It carries a prosthetic thumb and swings it 90°, from -y to +x. Datum: swing axis = z, thumb joint at z = 0 (mm).

- Swing shaft 5.5, fixed here. Free height z = -12.1 to 2.5.
- Above, a fixed lug: x = ±4.5, from y = -4.5 backward, front corners rounded to radius 4, z = 2.5 to 5. Both ends of the swing stop on it.
- Below z = -9, a 3 thick gear sector: 3 mm dowel at (-3, 5.6), M2 threads at (±6.6, -1.4).
- Behind, up to z = -5.1, a fixed housing: from y = 12.5 within x = ±7.9, from y = 9.8 beyond. In that recess its worm and bearings stand out to y = 10.6, up to z = -6.
- Thumb joint: pin 3 x 18 along x at y = -15, fixed here. Hub 10.6 wide, radius 6.2, faces recessed 0.5, pulley radius 7.8. It rests 20° above level and bends 60° up. Two springs: wire 0.6, mean radius 4.7, coil 3.7, fixed leg 7.5.
- A 0.6 cord crosses the axis at z = -1.5, through an eye along y in the shaft. It arrives level from behind, 43 to 134° from +x, and leaves forward, rising 34°.
- Loads: 20 N, 63 from the axis; cord 140 N.
- 100 yearly.

So many directions meet in this piece that milling it would take many set-ups. I print it in PA12 and ream the bores for shaft, pin and dowel.

The body fills z = -9 to 2.3. The shaft is pressed into a 5.4 mm seat over that height, save where the cord passes. A 20 N knock is 1.26 N m about the axis. The dowel, 6.35 mm out, takes 198 N, spread over 3 × 5 mm of nylon: 13 MPa. The two screws only hold the sector up.

Two horns rise to z = 5 beside the lug, one for each end of the swing. The front one has the smaller face, about 3.8 × 2.5 mm at 7.6 mm from the axis, so the same knock gives some 17 MPa there.

In front, two 3.8 mm cheeks hold the thumb's pin, with spring pockets and arbors in their inner faces. Small noses end the bend at 60°. The cord enters through a slit 1.6 mm high that fans from 38 to 136°, so it never touches the sides during the swing.

The model, in CadQuery:

```python
"""Thumb carrier."""

import math
import cadquery as cq

PIN_D = 3
TIGHT_D = 2.9
TONGUE, SIDE_GAP, END_PLAY = 5.3, 0.4, 0.2              # half width of a hub or tongue; the gap beside it; what the thrust bosses leave of that
FORK = TONGUE + SIDE_GAP
LEAD_IN = 0.3                                           # chamfer at the mouth of a bore
HUB_R = 6.2
CORD_HOLE = 1.8
PULLEY_WIDTH = 4.6
SPRING_WIRE, SPRING_RADIUS, SPRING_SHORT, SPRING_ARBOR, SPRING_DEPTH = 0.6, 4.7, 7.5, 3.9, 3
POCKET_PLAY = 0.2
HUB_RELIEF = 0.5
STOP_Z = 1
STOP_X = PULLEY_WIDTH / 2 + 0.6                         # a knuckle's stops stand beside its pulley
BLOCK_HALF = 9
SWING_AT = (22, -23.5, 63.5)
THUMB_OFFSET = 15
THUMB_RISE = 20
THUMB_CORD_Z = 62                                       # measured in the whole hand, like SWING_AT: the tendon passes through the swing axis 1.5 below the thumb joint, so its pull doesn't turn the swing
CARRIER_Z, CARRIER_CHEEK, CARRIER_SLIT = (-9, 2.3), FORK + 3.8, (38, 136)  # the slit's fan, in degrees from +x
THUMB_STOP = [(-6.6, -1.8), (-9.3, -2.3), (-8.7, -5), (-2.8, -8.6), (-2.8, -6.6), (-4.6, -5)]  # y, z of two noses on which the base joint ends its stroke
HORN_TOP, HORN_REACH = 5, 10.5                          # the two horns that end the swing on the fixed lug
GEAR_T = 3                                              # width of the swing's sector
SECTOR_SCREWS, SECTOR_SINK = [(-6.6, -1.4), (6.6, -1.4)], 2
SECTOR_DOWEL = (-3, 5.6)
DOWEL_LENGTH = 8
LUG_HALF = 4.5
SWING_D = 5.5
SWING_SEAT = SWING_D - (PIN_D - TIGHT_D)                # in the carrier
FIT = 0.2


def outline(*corners):
    """A sketch through corners (u, v); a third number rounds that corner."""
    points = [c[:2] for c in corners]
    sketch = cq.Sketch().polygon(points + points[:1])
    for u, v, radius in (c for c in corners if len(c) > 2):
        sketch = sketch.vertices(cq.selectors.NearestToPointSelector((u, v, 0))).fillet(radius).reset()
    return sketch


def polar(radius, degrees):
    return radius * math.cos(math.radians(degrees)), radius * math.sin(math.radians(degrees))


THUMB_IN_CARRIER = (
    cq.Location((0, -THUMB_OFFSET, 0))
    * cq.Location((0, 0, 0), (1, 0, 0), 90 - THUMB_RISE)
    * cq.Location((0, 0, 0), (0, 0, 1), 180)
)


def at_thumb(half):
    """Mirrors one side of the thumb's joint to the other and puts both in the carrier."""
    return cq.Workplane(obj=half.mirror("YZ", union=True).val().moved(THUMB_IN_CARRIER))


low, high = CARRIER_Z
cord, cheek = THUMB_CORD_Z - SWING_AT[2], CARRIER_CHEEK

body = (
    cq.Workplane("XY", origin=(0, 0, low))
    .placeSketch(outline((-cheek, -6.8), (cheek, -6.8), (cheek, 1.5, 2), (3.5, 6.5, 6), (-LUG_HALF - 0.5, HORN_REACH), (-cheek, 3.9)))
    .extrude(high - low)
)

# Horns: the rear one meets the lug when the thumb is opposed, the front one when it has swung aside
flank = LUG_HALF + 0.02
rear_horn = (
    cq.Workplane("XY", origin=(0, 0, low))
    .placeSketch(outline((-flank, 2), (-flank, HORN_REACH), (3.2 - cheek, HORN_REACH, 1), (-cheek, HORN_REACH - 3.5, 2), (-cheek, 2)))
    .extrude(HORN_TOP - low)
)
front_horn = (
    cq.Workplane("XY", origin=(FORK, 1 - HORN_REACH, high - 1))
    .box(cheek - FORK, HORN_REACH - 1 - flank, HORN_TOP - high + 1, centered=False)
)
body = body.union(rear_horn).union(front_horn)

# The fork's cheeks, with the stops of both ends of the stroke
front, back = HUB_R + 0.4, BLOCK_HALF - 0.2
fork = (
    cq.Workplane("YZ", origin=(FORK, 0, 0))
    .placeSketch(outline((-7.6, 7.6, 7.4), (BLOCK_HALF, 7.6, 6), (BLOCK_HALF, -3.4), (4.5, -10.3), (-3, -10.3), (-7.6, -2.5, 4)))
    .extrude(cheek - FORK)
)
closing_stop = cq.Workplane("YZ", origin=(STOP_X, 0, 0)).polyline(THUMB_STOP).close().extrude(FORK + 1.5 - STOP_X)
opening_stop = (
    cq.Workplane("YZ", origin=(STOP_X, 0, 0))
    .polyline([(front, STOP_Z), (front, -4.6), (back - 1, -4.6), (back, -3), (back, STOP_Z)])
    .close()
    .extrude(FORK + 1 - STOP_X)
)
body = body.union(at_thumb(fork.union(closing_stop).union(opening_stop)))

# The springs' pockets, each with the slot of the short leg
seat = SPRING_RADIUS + SPRING_WIRE / 2                  # both legs bear on faces this far behind the pin
floor = FORK + SPRING_DEPTH
pocket = cq.Workplane("YZ", origin=(FORK - 1, 0, 0)).circle(seat + POCKET_PLAY).extrude(SPRING_DEPTH + 1)
leg_slot = (
    cq.Workplane("YZ", origin=(FORK - 1.5, 0, 0))
    .moveTo(seat - 1, -SPRING_SHORT - 0.5)
    .rect(1, SPRING_SHORT + 0.5, centered=False)
    .extrude(SPRING_DEPTH + 1.5)
)
body = body.cut(at_thumb(pocket.union(leg_slot)))

# The arbor's end takes the joint's thrust
proud = SIDE_GAP + HUB_RELIEF - END_PLAY
arbor = (
    cq.Workplane("XY")
    .polyline([
        (floor, 0),
        (floor, SPRING_ARBOR),
        (FORK, SPRING_ARBOR),
        (FORK - proud, SPRING_ARBOR - min(proud, LEAD_IN)),
        (FORK - proud, 0),
    ])
    .close()
    .revolve(360, (0, 0, 0), (1, 0, 0))
)
body = body.union(at_thumb(arbor))

# The pin's seat, with a lead-in at each face
pin_bore = (
    cq.Workplane("XY")
    .polyline([
        (FORK - proud, 0),
        (FORK - proud, TIGHT_D / 2 + LEAD_IN),
        (FORK - proud + LEAD_IN, TIGHT_D / 2),
        (cheek - LEAD_IN, TIGHT_D / 2),
        (cheek, TIGHT_D / 2 + LEAD_IN),
        (cheek, 0),
    ])
    .close()
    .revolve(360, (0, 0, 0), (1, 0, 0))
)
body = body.cut(at_thumb(pin_bore))

# The tendon comes to the shaft's eye through a slit as wide as the swing, and rises from there straight to the pulley
first, last = CARRIER_SLIT
slit = (
    cq.Workplane("XY", origin=(0, 0, cord - 0.8))
    .polyline([polar(1.2, first - 90), polar(20, first - 3), (0, 20), polar(20, last + 3), polar(1.2, last + 90)])
    .close()
    .extrude(1.6)
)
rise = (
    cq.Workplane("YZ")
    .polyline([(0, cord - 0.8), (0, cord + 0.8), (-8, cord + 5.6), (-8, cord - 0.8)])
    .close()
    .extrude(CORD_HOLE / 2, both=True)
)
body = body.cut(slit).cut(rise)

# The swing's shaft, and the sector's screws and dowel
result = (
    body
    .copyWorkplane(cq.Workplane("XY", origin=(0, 0, high)))
    .pushPoints([(0, 0)])
    .cskHole(SWING_SEAT, SWING_SEAT + 2 * LEAD_IN, 90)
    .pushPoints(SECTOR_SCREWS)
    .cboreHole(2.5, 4.2, SECTOR_SINK)
    .copyWorkplane(cq.Workplane(cq.Plane(origin=(*SECTOR_DOWEL, low), xDir=(1, 0, 0), normal=(0, 0, -1))))
    .pushPoints([(0, 0)])
    .cskHole(TIGHT_D, TIGHT_D + 2 * LEAD_IN, 90, depth=DOWEL_LENGTH - GEAR_T + FIT)
)
```
